Between a drone's 27.5 mm motor and the 30 mm plastic pad it stands on goes a thin mount that spreads the clamping force and stays firm when the motor runs hot. Measured from the motor axis, with the arm along 0 degrees, the motor's M3 holes lie at 8 mm radius at 45 and 225 degrees and at 9.5 mm radius at 135 and 315 degrees, each with a thread 3.6 mm deep that is open into the motor, where the windings start 6.4 mm above its underside, and the centre needs at least 7 mm clear. M3 x 12 screws come from below through 6 mm long, 4.5 mm wide metal sleeves set flush in the pad; each motor pulls up to 8.5 N and turns with 0.15 N·m, and 200 mounts are used a year.

A flat piece does the job, so it is laser cut from 5052 aluminium sheet and tumbled to round the edges. No bends means no tooling.

The screws settle the thickness. Of their 12 mm, 6 mm lie in the sleeves; 1.9 mm of stock sheet leaves 4.1 mm, enough to fill the 3.6 mm thread. A 3 mm plate would leave 3 mm and waste part of it. With the 1.9 mm sheet the screw tips stand 0.5 mm out of the thread, 2.3 mm short of the windings.

The hub is 23 mm across. Together with the ears it covers all four sleeves, so the clamping force runs from metal to metal and doesn't rest on warm plastic. The four screw holes are 3.2 mm, and the centre hole is 8 mm.

Four ears, 7 mm wide, reach out at 45 degrees to the arm, each with a 3 mm hole at 17 mm radius. Fillets of 3 mm join them to the hub.

CAD program (build123d, mm):

```python
"""Cross plate."""

import math
from build123d import *

MOTOR_HOLES = [(r * math.cos(math.radians(a)), r * math.sin(math.radians(a))) for r, a in ((8, 45), (9.5, 135), (8, 225), (9.5, 315))]
PLATE_T, EAR_R, EAR_W, PLATE_HUB, PLATE_BORE = 1.9, 17, 7, 23, 8  # stock sheet of 0.075 inch

with BuildPart() as part:
    with BuildSketch():
        Circle(PLATE_HUB / 2)
        for angle in (45, 135):
            SlotCenterToCenter(2 * EAR_R, EAR_W, rotation=angle)
        fillet(vertices().filter_by(lambda v: math.hypot(v.X, v.Y) < PLATE_HUB / 2 + 0.1 and min(abs(v.X), abs(v.Y)) > 1), 3)
        Circle(PLATE_BORE / 2, mode=Mode.SUBTRACT)
        with Locations(*MOTOR_HOLES):
            Circle(1.6, mode=Mode.SUBTRACT)
        with PolarLocations(EAR_R, 4, 45):
            Circle(1.5, mode=Mode.SUBTRACT)
    extrude(amount=PLATE_T)

result = part.part
```
